Two upright cheeks, 23 mm apart, hold the camera in a quadcopter's nose. Design one shape for both; 100 a year. Datum: upper frame screw's axis at the upper plate's underside; (forward, up) in mm.

- Upper plate, 2 thick: slot 7 × 2.2 along the cheek at (0, 0), M2 × 6 screw from above. The plate ends 4.9 ahead.
- Lower plate, brittle, 1.5 thick, top at -25: M2 hole at 0, slot 4 × 2.2 centred at -4.9.
- Camera pivot at (13.1, 2.75), in a soft bush 7.1 across.
- Cross posts with M2 screws at (37.7, -2.25), (25.2, 23.25), (6.6, 16.75) and (19.9, -14.25).
- A soft antenna sleeve, 1.35 across, at (34.4, -8.25), to be gripped.
- 50 N upward on the foremost post, shared by both cheeks.
- Propeller tips pass 4 outside the cheek's outer face.
- Behind the leg a slanting frame plate reaches forward to -4.3, at heights from -6 to -11.

A 50 N lift acts 37.7 mm ahead of the frame screws, which are 25 mm apart in height. The couple is 75 N, or 38 N a cheek. Holding the cheek at both plates keeps it that low; the upper joint alone would have to resist the whole moment over a few millimetres.

The cheek is laser-cut from 2 mm 7075-T6 and anodised black. Flat sheet stays clear of the propellers. Large windows leave a web of limbs between the posts, the pivot and the joints, which saves mass.

The upper joint has two tabs with the screw between them. The lower plate is brittle, so the leg stands flat round the screw hole, and one 3.8 mm tab behind it locates the cheek.

The pivot hole is 6.5 mm, so the 7.1 mm bush is squeezed and stays put. The antenna hole is 1.1 mm and grips the sleeve the same way.

CAD program (CadQuery, mm):

```python
"""Camera cheek, drawn from the craft's origin: x forward, y up. The brief's datum lies at (58.6, 28.75)."""

import cadquery as cq

MOUNT_GAP = 38.5  # front motor seat up to rear motor seat
PLATE = 2
BOTTOM_PLATE = 1.5
BRACE_DEPTH = 6  # an upright plate at a joint
FOOT = 3.5  # height of the craft's front feet
FRONT_UNDER = FOOT + BRACE_DEPTH
FRONT_TOP = FRONT_UNDER + PLATE
PROP_LEVEL = FRONT_TOP + MOUNT_GAP / 2
DECK_TOP = PROP_LEVEL  # the upper plate
DECK_UNDER = DECK_TOP - PLATE
STANDOFF_LENGTH = 25  # between the upper and the lower plate
BOTTOM_TOP = DECK_UNDER - STANDOFF_LENGTH
BOTTOM_UNDER = BOTTOM_TOP - BOTTOM_PLATE
TAB_SPAN, TAB_SUNK, TAB_LEAD_IN = 6.8, 0.2, 0.4  # the tabs end under the flat plate's face, so the screw's head bears on that
NUT_NECK, NUT_WINDOW, NUT_CORNER = 1.8, (4.1, 1.8), 0.1  # takes an ISO 4032 M2 nut, which bears over its whole width
JOINT_SCREW, TIP_ROOM = 6, 0.3  # tightened to 0.25 N m
SHOULDER = 4.6  # screw axis to the end of an upright plate
RELIEF = 0.6  # radius of inside corners
M2_CLEAR = 2.2
DECK_NOSE = 63.5
CHEEK_JOINT = 58.6
PIVOT = (71.7, 31.5)
POSTS = [(96.3, 26.5), (83.8, 52), (65.2, 45.5), (78.5, 14.5)]  # nose, top, rear, chin
CHEEK_BACK = CHEEK_JOINT - SHOULDER
LEG_TAB, LEG_TAB_Y = 3.8, 53.7  # a cheek's leg stands flat on the bottom plate and backs it under the screw's head; one tab behind the screw locates it
HEEL, INSTEP, LEG_TAB_END = LEG_TAB_Y - LEG_TAB / 2, LEG_TAB_Y + LEG_TAB / 2, BOTTOM_UNDER + TAB_SUNK
CHEEK = [(CHEEK_BACK, DECK_UNDER, 0.3), (DECK_NOSE + 0.8, DECK_UNDER, RELIEF), (DECK_NOSE + 0.8, 38, 5), (62.2, 42.5, 4), (62.2, 48.5, 2.9),
         (68.2, 48.5, 2.9), (68.2, 37.4, 1), (72, 38.8, 6), (78, 36, 1), (80.8, 55, 2.9), (87, 55, 2.9), (87.5, 47, 10), (93.5, 32.3, 8), (99.4, 29, 3),
         (99.4, 23.5, 3), (94.2, 18.4, 3), (83, 15, 6), (80.4, 11.6, 3), (75.6, 11.4, 6), (CHEEK_JOINT + SHOULDER, BOTTOM_TOP, 0.6), (INSTEP, BOTTOM_TOP, 0),
         (INSTEP, LEG_TAB_END, TAB_LEAD_IN), (HEEL, LEG_TAB_END, TAB_LEAD_IN), (HEEL, 6.5, 2), (55.2, 12, 2), (55.2, 22.3, 1.5), (CHEEK_BACK, 27, 1)]  # its leg down to the bottom plate
CHEEK_WINDOWS = [[(77.6, 27.6, 2), (80.4, 35, 4), (83.8, 52, 0.8), (86, 44, 10), (93.8, 26.4, 2), (90.2, 20.2, 1.5), (78.6, 17, 1.2)],
                 [(57.8, 10.4, 1), (57.8, 22.6, 1), (62.6, 22.6, 1), (66, 26.2, 1), (74.8, 25.8, 1), (75.8, 14.8, 1.2), (63, 6.8, 0.8), (61.4, 10.4, 1)]]
DIPOLE = (93, 20.5)
DIPOLE_HOLE = 1.1
DAMPER_SEAT = 6.5


def outline(corners):
    """A closed outline through corners (x, y, radius)."""
    points = [corner[:2] for corner in corners]
    if sum(a[0] * b[1] - a[1] * b[0] for a, b in zip(points, points[1:] + points[:1])) < 0:
        points.reverse()
    sketch = cq.Sketch().polygon(points + points[:1])
    for x, y, radius in corners:
        if radius:
            sketch = sketch.reset().vertices(cq.selectors.NearestToPointSelector((x, y, 0))).fillet(radius)
    return sketch.reset()


def slab(corners):
    """An outline as thick as the plate, centred on the sketch plane."""
    return cq.Workplane("XY").placeSketch(outline(corners)).extrude(PLATE / 2, both=True)


def tab_pair(sheet):
    """Two tabs that stand on y = 0 and enter a sheet so thick."""
    top = sheet - TAB_SUNK
    return slab([(-TAB_SPAN / 2, -1, 0), (TAB_SPAN / 2, -1, 0), (TAB_SPAN / 2, top, TAB_LEAD_IN), (-TAB_SPAN / 2, top, TAB_LEAD_IN)])


def nut_window(sheet):
    """What the screw and the nut take out of an upright plate."""
    screw = (
        cq.Workplane("XY", origin=(0, sheet, 0))
        .box(M2_CLEAR, 2 * (JOINT_SCREW + TIP_ROOM), 2 * PLATE)
        .edges("|Z").fillet(0.4)
    )
    nut = (
        cq.Workplane("XY", origin=(0, -NUT_NECK - NUT_WINDOW[1] / 2, 0))
        .box(*NUT_WINDOW, 2 * PLATE)
        .edges("|Z").fillet(NUT_CORNER)
    )
    return screw.union(nut)


def sheet_at(z):
    """Thickness of the flat plate that a joint at this height enters."""
    return BOTTOM_PLATE if z == BOTTOM_TOP else PLATE


def upright(corners, joints, windows=(), holes=()):
    """An on-edge plate. joints: (along, height, turn), where turn 0 has its tabs up; holes: (along, height, diameter)."""
    plate = slab(corners)
    for s, z, turn in joints:
        if sheet_at(z) == PLATE:  # the bottom plate takes a leg's single tab
            plate = plate.union(tab_pair(PLATE).rotate((0, 0, 0), (0, 0, 1), turn).translate((s, z, 0)))
        plate = plate.cut(nut_window(sheet_at(z)).rotate((0, 0, 0), (0, 0, 1), turn).translate((s, z, 0)))
    for window in windows:
        plate = plate.cut(slab(window))
    for s, z, d in holes:
        plate = plate.cut(cq.Workplane("XY").moveTo(s, z).circle(d / 2).extrude(PLATE, both=True))
    return plate


JOINTS = [(CHEEK_JOINT, DECK_UNDER, 0), (CHEEK_JOINT, BOTTOM_TOP, 180)]

holes = [(*PIVOT, DAMPER_SEAT), (*DIPOLE, DIPOLE_HOLE), *[(*post, M2_CLEAR) for post in POSTS]]

result = upright(CHEEK, JOINTS, windows=CHEEK_WINDOWS, holes=holes)
```
